End plate of a camera head's middle box; it carries the tilt shaft. Datum: tilt axis and the plate's inner face, seen from outside. The box end is 120 mm square with 8 mm corners, centred 18 mm below the axis. From that centre it has M3 threads at ±54 mm and 3 mm dowels at (47, 57) and (-47, -57), which reach 4.2 mm into the plate.

A 25 x 37 x 7 mm bearing starts 2 mm out from the inner face, with a 37 x 4 mm seal outside it. A motor bracket hangs inside on M4 studs, 8 mm long, at (45, -28), (45, -62) and (-45, -62). Front and rear covers screw into the plate's edges with M3, 6.5 mm out, 36 mm above and below centre.

A 5 mm pin turns with the shaft at 24 mm radius and reaches 4 mm past the inner face. It is at nine o'clock when level, and must stop 48 degrees clockwise and 93 the other way, at 4.5 N m. Outdoors. Both ends of the head need one, 80 a year.

The thickness is a sum: a 2 mm lip, 7 mm of bearing and 4 mm of seal make 13 mm, so the seal ends flush. The lip's bore is 34 mm, and it catches only the bearing's outer ring. The seat is bored 0.02 mm under 37 for a light press.

The tilt stop is a groove in the inner face, 6 mm wide and 5 mm deep, whose round ends catch the pin at the two limits. 4.5 N m at 24 mm is 188 N, under 10 MPa on the pin's side. The groove leaves 2.5 mm to the bearing seat.

One plate serves both ends. It has a fourth M4 hole at (-45, -28), which the bracket leaves free. Reamed dowel holes put the two bearings in line, and countersunk M3 screws only clamp.

It is milled from 6061 plate, since bearing seat, groove and dowel holes must agree closely. White paint protects the outside.

CAD program (CadQuery, mm):

```python
"""Head cheek."""

import math
import cadquery as cq

TILT_Z, HEAD_FLOOR_Z, HEAD_BOX, HEAD_X, CHEEK_T, BOX_R, BOX_INNER_R = 1370, 1292, 120, 45, 13, 8, 12
HEAD_MID = HEAD_FLOOR_Z + HEAD_BOX / 2 - TILT_Z
COVER_SIDE_SCREWS = (2 * HEAD_X + CHEEK_T, 72)
CHEEK_DOWELS = [(47, 57), (-47, -57)]
TILT_BEARING_X = 47
TILT_RANGE, STOP_R, STOP_PIN, STOP_GROOVE = (-45, 90), 24, (5, 26), (6, 5)  # a dowel in the wheel runs in a groove of the cheek
TILT_STOPS = (TILT_RANGE[0] - 3, TILT_RANGE[1] + 3)
CHEEK_BORE = 34
CHEEK_SEAT = 37
PITCH = {3: 0.5, 4: 0.7, 5: 0.8, 6: 1, 8: 1.25, 10: 1.5, 12: 1.75, 14: 2}
CLEAR = {3: 3.4, 4: 4.5, 5: 5.5, 6: 6.6, 8: 9, 10: 11}
GRIP = 0.01  # a bearing's bore is this much tight on each side (N7)
SIDES = (1, -1)


def grid(w, h, at=(0, 0)):
    return [(at[0] + i * w / 2, at[1] + j * h / 2) for i in SIDES for j in SIDES]


def blind(d, depth, core):
    """A blind hole's tool, upward from the origin: the full diameter, then the drilled core with its tip."""
    r, deep = core / 2, depth + 3 * PITCH[d]
    return (
        cq.Workplane("XZ")
        .polyline([(0, 0), (d / 2, 0), (d / 2, depth), (r, depth), (r, deep), (0, deep + 0.6 * r)])
        .close()
        .revolve(360, (0, 0, 0), (0, 1, 0))
    )


def tapped(d, depth):
    return blind(d, depth, d - PITCH[d])


def dowelled(d, depth):
    return blind(d, depth, d - 0.2)


def rim_screws(w, h, at=(0, 0)):
    """Four screws in the thick corners of a housing."""
    return grid(w - BOX_INNER_R, h - BOX_INNER_R, at)


def stop_groove():
    """The groove in the cheek's inner face; the dowel meets its round ends at the tilt's stops."""
    slack = math.degrees((STOP_GROOVE[0] - STOP_PIN[0]) / 2 / STOP_R)
    start, end = math.radians(TILT_STOPS[0] + slack), math.radians(TILT_STOPS[1] - slack)
    inner, outer = STOP_R - STOP_GROOVE[0] / 2, STOP_R + STOP_GROOVE[0] / 2

    def at(r, turn):
        return (-r * math.cos(turn), -r * math.sin(turn))

    return (
        cq.Workplane("XY")
        .moveTo(*at(outer, start))
        .threePointArc(at(outer, 0), at(outer, end))
        .tangentArcPoint(at(inner, end), relative=False)
        .threePointArc(at(inner, 0), at(inner, start))
        .tangentArcPoint(at(outer, start), relative=False)
        .close()
        .extrude(STOP_GROOVE[1])
    )


cheek = (
    cq.Workplane("XY")
    .center(0, HEAD_MID)
    .rect(HEAD_BOX, HEAD_BOX)
    .extrude(CHEEK_T)
    .edges("|Z")
    .fillet(BOX_R)
    .cut(stop_groove())
)

cheek = (
    cheek.faces(">Z")
    .workplane(origin=(0, 0, CHEEK_T))
    .pushPoints([(0, 0)])
    .hole(CHEEK_BORE)
    .pushPoints([(0, 0)])
    .cskHole(CHEEK_SEAT - 2 * GRIP, CHEEK_SEAT + 0.8, 90, depth=CHEEK_T - (TILT_BEARING_X - HEAD_X))  # 6805 seat
    .pushPoints(rim_screws(HEAD_BOX, HEAD_BOX, (0, HEAD_MID)))
    .cskHole(CLEAR[3], 2.24 * 3, 90)
)

for x in (-45, 45):
    for y in (-28, -62):
        cheek = cheek.cut(tapped(4, 9).translate((x, y, 0)))

for x, y in CHEEK_DOWELS:
    cheek = cheek.cut(dowelled(3, 5).translate((x, y + HEAD_MID, 0)))

# cover screws, inward from both sides
for x, y in grid(HEAD_BOX, COVER_SIDE_SCREWS[1], (0, HEAD_MID)):
    screw = tapped(3, 7).rotate((0, 0, 0), (0, 1, 0), -90 * x / abs(x))
    cheek = cheek.cut(screw.translate((x, y, CHEEK_T / 2)))

result = cheek
```
